- Floor of the frame of a low driverless carrier for 1,000 kg. It ties the front and rear cross walls together and carries battery and electronics.
- Datum: vehicle centre, x across, y rearwards. The underside is 25 mm above the floor.
- Cross walls, 748 wide and 6 thick, stand on it at y ±259 to ±265.
- Drive wheels: 200 diameter, 50 wide, centred at x ±340, y 0, axle 100 above the floor. Their swinging arms, at x ±270 to ±290, run rearwards past the rear wall and go in from below.
- Inner pivot lugs stand on it at x ±250 to ±260, y 120 to 259. Each pivot carries 4.9 kN, shared by two lugs that are also held by the rear wall.
- Battery, 26 kg: M6 screws at x ±173, y −222 and −122.
- Electronics bridge, y −62 to 230: M6 screws at x ±210, y −76 and 244. Cooling air must enter beneath it.
- Dry, dusty warehouses. 150 a year.

The plate has to be a floor and a tie, yet leave the wheels and arms open from below. I laser-cut it from 6 mm S355, 748 × 530, to be welded into the frame.

Each rear corner is cut away from x 260 outwards and from y −92 to the rear edge, so an arm can rise straight into place. At the plate's top face, 31 above the floor, the tyre reaches √(100² − 69²) = 72 forwards, which leaves 20 mm with the arm level. A tongue 520 wide remains, and its edges lie flush with the inner lugs. The notch corners have a 15 mm radius.

Six millimetres also gives the M6 threads one diameter of depth, so battery and bridge need no nuts underneath, where only 25 mm is free. Thirteen slots of 70 × 10 under the bridge let in the air, with about 8,800 mm² of open area.

CAD program (CadQuery, mm):

```python
"""Base plate."""

import cadquery as cq

PLATE_T = 6
GIRDER_X = 368
BULKHEAD_Y = 259
WHEEL_NOTCH_X, WHEEL_NOTCH_Y = 260, 92  # open to the rear: the rocker goes in from below
INLET_Y, INLET_PITCH, INLETS, INLET_SLOT = 95, 30, 13, (70, 10)  # cooling air comes in under the power plate
BATTERY_Y = -172
BATTERY_SCREWS = [(x, BATTERY_Y + y) for x in (-173, 173) for y in (-50, 50)]
POWER_Y = (-62, 230)
POWER_SCREWS = [(x, y) for x in (-210, 210) for y in (POWER_Y[0] - 14, POWER_Y[1] + 14)]


def both(points):
    """The points and their mirror images across the centre line."""
    return [(side * x, y) for side in (1, -1) for x, y in points]


notches = (
    cq.Workplane("XY")
    .pushPoints(both([(WHEEL_NOTCH_X + 75, BULKHEAD_Y - WHEEL_NOTCH_Y)]))
    .rect(150, 2 * BULKHEAD_Y)
    .extrude(PLATE_T)
    .edges("|Z")
    .fillet(15)
)

plate = (
    cq.Workplane("XY")
    .rect(2 * (GIRDER_X + PLATE_T), 2 * (BULKHEAD_Y + PLATE_T))
    .extrude(PLATE_T)
    .cut(notches)
    .faces(">Z")
    .workplane(origin=(0, INLET_Y, 0))
    .rarray(INLET_PITCH, 1, INLETS, 1)
    .slot2D(*INLET_SLOT, angle=90)
    .cutThruAll()
    .faces(">Z")
    .workplane(origin=(0, 0, 0))
    .pushPoints(BATTERY_SCREWS + POWER_SCREWS)
    .hole(6)
)

result = plate
```
